A thin-walled gear cup is held on its shaft by a nut, and this washer passes the nut's 4.4 kN to the cup's solid boss, 11 mm across, without pressing on the thin floor round it. Measured from the cup's inner floor, the shaft's M5 x 0.5 thread runs from 0.9 to 5.0 with a 0.5 chamfer at its end; the nut is 2.5 high and bears on a face 8 across. It runs in grease, and 2,000 are needed a year.

The nut presses on 8 mm and the boss offers 11, so the washer has to spread the force. At 45 degrees through 2 mm of steel it reaches 12 mm, which covers the boss. More thickness isn't possible: with 2 mm the nut ends at 4.5, just where the thread's chamfer starts, so it still sits wholly on full thread.

The outside is 11, the same as the boss, and leaves the thin floor free to flex. The bore is 5.2, clear of the thread. Under the nut the pressure is about 170 MPa, so I turn it from C45 and harden it to keep the nut from digging in and losing its clamp force. All edges are broken by 0.2, and it fits either way round.

The part in build123d (millimetres):

```python
"""Clamp washer."""

import math
from build123d import *

EDGE = 0.2
CUP_BOSS_D = 11
PILOT_D = 5
CLAMP_T = 2


def chamfered(corners):
    """The points (diameter, z) of a turned outline; a third number breaks that corner by so much."""
    points = []
    for before, here, after in zip([corners[-1], *corners], corners, [*corners[1:], corners[0]]):
        if len(here) == 2:
            points.append(here)
            continue
        for other in (before, after):
            dr, dz = (other[0] - here[0]) / 2, other[1] - here[1]
            share = here[2] / math.hypot(dr, dz)
            points.append((here[0] + 2 * dr * share, here[1] + dz * share))
    return points


def half_section(corners):
    """The sketch that is revolved about Z."""
    with BuildSketch(Plane.XZ) as section:
        with BuildLine():
            Polyline([(d / 2, z) for d, z in chamfered(corners)], close=True)
        make_face()
    return section.sketch


def ring_corners(bore, outside, length, inner_break=EDGE, outer_break=EDGE):
    return [(bore, 0, inner_break), (outside, 0, outer_break), (outside, length, outer_break), (bore, length, inner_break)]


CLAMP_BORE = PILOT_D + 0.2
CLAMP_CORNERS = ring_corners(CLAMP_BORE, CUP_BOSS_D, CLAMP_T)

with BuildPart() as washer:
    revolve(half_section(CLAMP_CORNERS), Axis.Z)

result = washer.part
```
